Front guide for the pointer shaft of a liquid-filled thermometer; it also keeps the dial in place.
- Datum: the floor of the housing's cup, heights toward the rider.
- Housing: aluminium, with a 3.5 mm bore running 9.2 mm down from the floor.
- Dial: 0.6 mm thick, lying on the floor, with a 3.8 mm centre hole. It must be held down.
- Shaft: 0.8 mm steel wire, already standing in the bore when this piece goes in over it. It turns through 270° with almost no torque, so friction must stay very low.
- Pointer hub: its underside turns at 2.0 mm, and up to 0.75 mm lower when the oil is hot.
- Silicone oil all round, engine vibration, up to 140 °C.
- 10,000 a year.

Low friction and a blind push over a thin wire shape this piece. It is free-cutting brass C360, turned, knurled and drilled in one chucking, and brass runs well against steel wire.

Only the front 1 mm guides, with a 0.9 mm bore that leaves 0.1 mm of play. Behind it the bore opens through a short cone to 1.6 mm, which finds the wire and leads it into the land.

The shank's straight knurl measures 3.58 mm, so it bites 0.08 mm into the 3.5 mm bore and needs no close tolerance there. With 4 mm of length overall, 3 mm sits in the housing. A 0.3 mm chamfer starts it.

A head 4.4 mm across and 0.4 mm thick overlaps the dial's hole by 0.3 mm a side and clamps it to the floor. It stands 1 mm below the hub when cold, and about 0.25 mm at 140 °C in the oil.

The part in CadQuery (millimetres):

```python
"""Bearing bush. z = 0 is the head's front face, 1 mm above the cup's floor; z runs toward the rider."""

from math import pi
import cadquery as cq

BITE, FINE_KNURL_PITCH, FINE_KNURL_DEPTH = 0.08, 0.5, 0.15  # a straight knurl stands BITE over the bore that it grips
EDGE = 0.3
DRILL_POINT = 0.3  # length of a 118 degree point, in diameters
SHAFT_D = 0.8  # hard-drawn wire
BUSH_D, BUSH_L, BUSH_HEAD_D, BUSH_HEAD_T = 3.5, 4, 4.4, 0.4  # its head holds the dial down on the cup's floor
LAND_D, LAND_L, RELIEF_D = SHAFT_D + 0.1, 1, 1.6  # the short land that guides the shaft


def knurl(d, pitch, depth, length):
    """The grooves of a straight knurl on diameter d."""
    return (
        cq.Workplane("XY")
        .polarArray(d / 2, 0, 360, round(pi * d / pitch))
        .polygon(4, 2 * depth)
        .extrude(length)
    )


seat_d = BUSH_D
length = BUSH_L
head_d = BUSH_HEAD_D
head_t = BUSH_HEAD_T
bite = BITE

shank_d, cone = seat_d + bite, DRILL_POINT * (RELIEF_D - LAND_D)
shank = (
    cq.Workplane("XY")
    .circle(shank_d / 2)
    .extrude(-length)
    .edges("<Z")
    .chamfer(EDGE)
    .cut(knurl(shank_d, FINE_KNURL_PITCH, FINE_KNURL_DEPTH, -length))
)
head = cq.Workplane("XY").circle(head_d / 2).extrude(-head_t)
bore = (
    cq.Workplane("XZ")
    .polyline([(0, 0), (0, -length), (RELIEF_D / 2, -length), (RELIEF_D / 2, -LAND_L - cone),
               (LAND_D / 2, -LAND_L), (LAND_D / 2, 0)])
    .close()
    .revolve(360, (0, 0, 0), (0, 1, 0))
)

result = shank.union(head).cut(bore)
```
